Front corner of a drone's protective cage, left and right alike when turned over: 600 a year.

Datum: the cage's centre, x outward, z up; the panel stands upright across the front. Roof and floor meet it along folds that run from (127, ±65.3) to (81.5, ±75.8). Clips grip it there at x 123 and 102 above, and at x 123 and 86.5 below. They take a 2 mm sheet whose edge ends 4 mm from the fold. A 2.5 mm cable tie passes through the sheet 7 to 8.5 mm from the fold at each clip.

A fitting 8 mm wide holds the panel from behind at x 123, z -11.8 to 2.2, with one 2.5 mm tie that passes through the sheet at z -8.5 and -1.

Lamp and camera need a free view inboard of x 118 between z -18 and 37, and inboard of x 95 above and x 80 below. The 1.8 kg drone meets flat walls at 2.5 m/s; clips and ties touch first, standing 2 mm proud of the sheet.

Light and view decide the outline, so between the lamp's limits only a 5 mm upright remains, at x 122 to 127. Above it sits a small framed window, below it a wider wing with one diagonal brace. Rims along the folds are 6 to 6.5 mm wide, because the ties pull on them; the edges toward lamp and camera are 2.7 to 4 mm and the brace is 3.

I rout it from 2 mm phenolic laminate, which fits the clips. It needs no tooling and is the same from both faces, so one drawing serves left and right. Corners are rounded for the cutter. At the fitting the upright widens to 8.5 mm, since two tie slots weaken it there.

Against a flat wall the upright bends at most 2 mm between its clips and then rests on the wall. The fitting pushes it there and leaves only about 43 mm free to the lower clip. With both ends held stiff that is at most 6 x 7000 x 1 x 2 / 43² = 45 MPa, taking 7 GPa. The laminate bears about 100 MPa, so this is harmless. A post or pipe that strikes the upright alone can break it. The panel is then cut loose and replaced.

The part in FreeCAD (millimetres):

```python
"""Cheek panel. An upright with a small window above and a braced wing below.
Drawn flat: x runs outward and y up from the cage's centre; z = 0 is the middle of the sheet."""

import math
import FreeCAD as App
import Part
from FreeCAD import Vector

CAGE_Z = 98.8                    # middle of the cage above the floor
SIDE_X, END_Y = 176, 153         # middle planes of the side and end panels
APEX = 95                        # height of the fold at a side panel's peak
SLOPE_X, SLOPE_Y = 13, 15        # fall of the roof toward the sides and the ends
END_REACH = 127
PANEL = 2                        # laminate thickness
FOLD_GAP = 4                     # a panel's edge stands this far from the fold
RIM, UPRIGHT, EDGE_BAR, BRACE = 6, 5, 4, 3
ROUTED = 1.2                     # base corner radius; this panel's corners get 1.5, those of the wing's windows 2
CORNER_CLIP = 123
BROW_CLIP = 102
WING_CLIP = 86.5
BROW_X, WING_X = 97, 81.5        # inner edges of a cheek's upper window and lower wing
BROW_LOW, WING_TOP = 39, -20     # where they leave the upright
TIE_SPAN, FITTING_TIE_SPAN = 3, 6
TIE_SLOT = (4.2, 1.5)
FITTING_X = 123
FITTING_HEIGHT = 15.5
FITTING_WIDTH = 8
FITTING_TIE_Z = 5
PLATE_TOP = 86
TAN_X, TAN_Y = math.tan(math.radians(SLOPE_X)), math.tan(math.radians(SLOPE_Y))


def inset(points, gaps):
    """A counter-clockwise polygon with each edge moved inward by its gap."""
    lines = []
    for a, b, gap in zip(points, [*points[1:], points[0]], gaps):
        way = (b - a).normalize()
        lines.append((a + Vector(-way.y, way.x, 0) * gap, way))
    return [p + u * ((q - p).cross(v).z / u.cross(v).z) for (p, u), (q, v) in zip([lines[-1], *lines], lines)]


def sheet(wire):
    """The panel's full thickness within a closed wire."""
    return Part.Face(wire).extrude(Vector(0, 0, PANEL)).translated(Vector(0, 0, -PANEL / 2))


def outline(points):
    return sheet(Part.makePolygon([*points, points[0]]))


def patch(x0, x1, y0, y1):
    """A rectangle between its limits."""
    return Part.makeBox(x1 - x0, y1 - y0, PANEL, Vector(x0, y0, -PANEL / 2))


def round_corners(shape, radius):
    """Fillet every edge that runs through the sheet."""
    return shape.makeFillet(radius, [e for e in shape.Edges if e.BoundBox.ZLength > PANEL / 2])


def top(x):
    """Height of the roof's fold along the end panel."""
    return APEX + (SIDE_X - x) * TAN_X - END_Y * TAN_Y


def tie_slot(centre, along):
    """A round-ended slot with its length in the direction along."""
    length, width = TIE_SLOT
    reach = along * ((length - width) / 2)
    tip = along * (length / 2)
    side = Vector(-along.y, along.x, 0) * (width / 2)
    a, b = centre - reach, centre + reach
    edges = [
        Part.LineSegment(a - side, b - side).toShape(),
        Part.Arc(b - side, centre + tip, b + side).toShape(),
        Part.LineSegment(b + side, a + side).toShape(),
        Part.Arc(a + side, centre - tip, a - side).toShape(),
    ]
    return sheet(Part.Wire(edges))


def clip_slots(places, sign):
    """Where the ties of the clips pass through the panel; sign is 1 at the upper fold and -1 at the lower."""
    way = Vector(-TAN_X, -sign, 0).normalize()
    return [
        tie_slot(Vector(x, sign * top(x), 0) + way * (FOLD_GAP + TIE_SPAN + TIE_SLOT[1] / 2), Vector(-way.y, way.x, 0))
        for x in places
    ]


def fitting_slots(at):
    low = PLATE_TOP + FITTING_TIE_Z - CAGE_Z
    heights = (low - TIE_SLOT[1] / 2, low + FITTING_TIE_SPAN + TIE_SLOT[1] / 2)
    return [tie_slot(Vector(at, y, 0), Vector(1, 0, 0)) for y in heights]


def fitting_pad(at):
    """The widening of an upright behind a fitting."""
    return patch(at - FITTING_WIDTH / 2 - 0.5, at + FITTING_WIDTH / 2, PLATE_TOP - CAGE_Z, PLATE_TOP - CAGE_Z + FITTING_HEIGHT)


inner = END_REACH - UPRIGHT
brow = [
    Vector(END_REACH, BROW_LOW - 1, 0),
    Vector(END_REACH, top(END_REACH), 0),
    Vector(BROW_X, top(BROW_X), 0),
    Vector(BROW_X, BROW_LOW + 6.5, 0),
]
wing = [
    Vector(END_REACH, -top(END_REACH), 0),
    Vector(END_REACH, WING_TOP + 1, 0),
    Vector(WING_X, WING_TOP - 9, 0),
    Vector(WING_X, -top(WING_X), 0),
]
opening = inset(wing, [UPRIGHT, EDGE_BAR, EDGE_BAR - 0.3, FOLD_GAP + RIM + 0.5])

blank = outline(inset(brow, [0, FOLD_GAP, 0, 0])).multiFuse([
    outline(inset(wing, [0, 0, 0, FOLD_GAP])),
    patch(inner, END_REACH, WING_TOP - 5, BROW_LOW + 5),
    fitting_pad(FITTING_X),
]).removeSplitter()
blank = blank.cut(outline(inset(brow, [UPRIGHT, FOLD_GAP + RIM, 2.7, 2.7]))).removeSplitter()
panel = round_corners(blank, ROUTED + 0.3)

# The wing's windows, either side of a diagonal brace
a, b, c, d = opening
windows = [round_corners(outline(inset(half, [0, 0, BRACE / 2])), 2) for half in ([a, b, c], [c, d, a])]

slots = [
    *clip_slots((CORNER_CLIP, BROW_CLIP), 1),
    *clip_slots((CORNER_CLIP, WING_CLIP), -1),
    *fitting_slots(FITTING_X),
]
for hole in windows + slots:
    panel = panel.cut(hole)

result = panel
Part.show(result)
```
